A lifting mast runs up and down on two profile rails. This piece gives one rail a straight, firm seat on a welded upright.

- Upright: 80 mm wide steel tube with a 3 mm wall, too thin for the rail's threads. Its front face is the datum.
- Rail: 2,220 mm long, 23 mm wide, with its base 10 mm in front of the datum, on the tube's centre line.
- Rail screws: M6, 37 of them at 60 mm pitch, the first 30 mm from the end; each reaches 7 mm past the rail's base.
- One edge of the rail must be located along its whole length.
- The running blocks are 70 mm wide and clear the rail's base plane by 5.5 mm.
- Each block pushes or pulls with up to about 10 kN, when the machine runs into its end buffers.
- 80 a year.

Welding bends a long tube, so the seat has to be finished afterwards. I weld a flat S235 bar to the upright, then mill the seat and drill and tap it in place.

The bar is 2,220 × 40 mm. It finishes 10 mm thick under the rail, which leaves room for the 7 mm of screw. The 37 M6 holes lie on the centre line at 60 mm pitch and go right through the strip.

Along one edge an 8.5 mm wide shoulder stands 2 mm higher, its face 11.5 mm from the centre line. The 23 mm rail is pushed against it, so the screws don't have to set its line. The block passes 5.5 mm above the base and still clears the shoulder by 3.5 mm.

The part in CadQuery (millimetres):

```python
"""Mast rail strip."""

import cadquery as cq


def row(count, pitch, middle=0):
    return [middle + (k - (count - 1) / 2) * pitch for k in range(count)]


GUIDE = {  # profile rails: rail (width, height, waist), holes (pitch, screw, sink)
    25: dict(rail=(23, 22, 16.6), holes=(60, 6, 9))}
MAST_STRIP, MAST_SHOULDER = (40, 10), 2
Z_RAIL_L = 2220
Z_RAIL_HOLES = row(37, GUIDE[25]["holes"][0])

width, thickness = MAST_STRIP
height = thickness + MAST_SHOULDER
shoulder_y = -GUIDE[25]["rail"][0] / 2

holes = (
    cq.Workplane("XY")
    .pushPoints([(x, 0) for x in Z_RAIL_HOLES])
    .circle(6 / 2)
    .extrude(height)
)

strip = (
    cq.Workplane("YZ")
    .polyline([
        (-width / 2, 0),
        (width / 2, 0),
        (width / 2, thickness),
        (shoulder_y, thickness),
        (shoulder_y, height),
        (-width / 2, height),
    ])
    .close()
    .extrude(Z_RAIL_L / 2, both=True)
    .cut(holes)
)

result = strip
```
